The glazed lid of a tea box measures 315 x 165 mm, and this is the front member of its wooden frame, needed 20,000 times a year. Two side members, 24 mm wide and 8 mm thick, meet it at 45 degrees in the outer corners.

A 2 mm glass pane lies in the middle of the thickness, with its front edge 20 mm behind the lid's front edge. The frame must be able to swell in damp air and shrink in dry air without pressing on the glass.

On the front edge sits a hasp plate about 7.5 mm high, held by two 2 mm screws, 9.5 mm either side of the middle and at half thickness. They reach 5.6 mm into the wood. The hasp may pull with about 35 N, and users lift the lid here.

For clean mitres the rail needs the section of its neighbours, so it is a 24 x 8 mm spruce moulding, sawn to 315 mm at the outer edge and 267 mm at the inner. The 8 mm edge just holds the hasp plate.

The moulding carries a groove 2.4 mm wide and 4.8 mm deep. The pane enters it by 4 mm, which leaves 0.8 mm for the frame to swell, and there are 2.8 mm of wood above and below. Spruce swells by up to 0.33% across the grain for each 1% of moisture, so at 6% more the 19.2 mm of wood in front of the groove grow by about 0.4 mm towards the glass. In dry air they draw back from it.

A mitre glues mostly end grain, so each one gets a slot for a loose wooden key across the joint. The slot lies at the height of the pane groove, 2.4 mm wide and 6 mm deep, with rounded ends from the cutter.

Two pilots, 1.2 mm wide and 5 mm deep, are drilled into the front edge for the hasp. They enter side grain, which holds screws well.

The model, in FreeCAD:

```python
"""Front rail."""

import FreeCAD as App
import Part
from FreeCAD import Vector

WIDTH = 315
LID_T = 8
RAIL_W = 24
PANE_GROOVE_W = 2.4
PANE_GROOVE_DEPTH = 4.8
KEY_AT = 20  # along the mitre from the outer corner
KEY_SLOT_DEPTH = 6
KEY_SLOT_R = 10
KEY_SLOT_FLAT = 8
LIP = (LID_T - PANE_GROOVE_W) / 2
RAIL_SECTION = [(0, 0), (RAIL_W, 0), (RAIL_W, LIP), (RAIL_W - PANE_GROOVE_DEPTH, LIP),
                (RAIL_W - PANE_GROOVE_DEPTH, LID_T - LIP), (RAIL_W, LID_T - LIP), (RAIL_W, LID_T), (0, LID_T)]
PILOT_D = 1.2
PILOT_DEPTH = 5  # the screw's point makes its own way
PLATE_HOLES = 19
CLASP_SCREW_XS = [-PLATE_HOLES / 2, PLATE_HOLES / 2]


def moulding(section, length):
    """A length of a strip that is moulded with its groove."""
    points = [Vector(-length / 2, y, z) for y, z in section]
    return Part.Face(Part.makePolygon(points + points[:1])).extrude(Vector(length, 0, 0))


def mitre(length, side, z):
    """At a rail's outer corner: x runs along the mitre, and side * y into the rail."""
    return App.Placement(Vector(side * length / 2, 0, z), App.Rotation(Vector(0, 0, 1), 90 + side * 45))


def key_slot(x, y):
    """A slot with round ends, centred on x, y and as thick as the pane's groove."""
    left = x - KEY_SLOT_FLAT / 2
    right = x + KEY_SLOT_FLAT / 2
    bottom = y - KEY_SLOT_R
    top = y + KEY_SLOT_R
    wire = Part.Wire([
        Part.LineSegment(Vector(left, bottom, 0), Vector(right, bottom, 0)).toShape(),
        Part.Arc(Vector(right, bottom, 0), Vector(right + KEY_SLOT_R, y, 0), Vector(right, top, 0)).toShape(),
        Part.LineSegment(Vector(right, top, 0), Vector(left, top, 0)).toShape(),
        Part.Arc(Vector(left, top, 0), Vector(left - KEY_SLOT_R, y, 0), Vector(left, bottom, 0)).toShape(),
    ])
    return Part.Face(wire).extrude(Vector(0, 0, PANE_GROOVE_W))


def rail(length):
    """The outer edge lies on the x axis, the underside on z = 0."""
    corners = [
        Vector(-length / 2, 0, 0),
        Vector(length / 2, 0, 0),
        Vector(length / 2 - RAIL_W, RAIL_W, 0),
        Vector(-length / 2 + RAIL_W, RAIL_W, 0),
    ]
    outline = Part.Face(Part.makePolygon(corners + corners[:1])).extrude(Vector(0, 0, LID_T))
    strip = moulding(RAIL_SECTION, length).common(outline)
    for side in (-1, 1):  # slots for the keys
        slot = key_slot(KEY_AT, side * (KEY_SLOT_DEPTH - KEY_SLOT_R))
        slot.Placement = mitre(length, side, LIP)
        strip = strip.cut(slot)
    return strip


pilots = [
    Part.makeCylinder(PILOT_D / 2, PILOT_DEPTH, Vector(x, 0, LID_T / 2), Vector(0, 1, 0))
    for x in CLASP_SCREW_XS
]

result = rail(WIDTH).cut(pilots).removeSplitter()
Part.show(result)
```
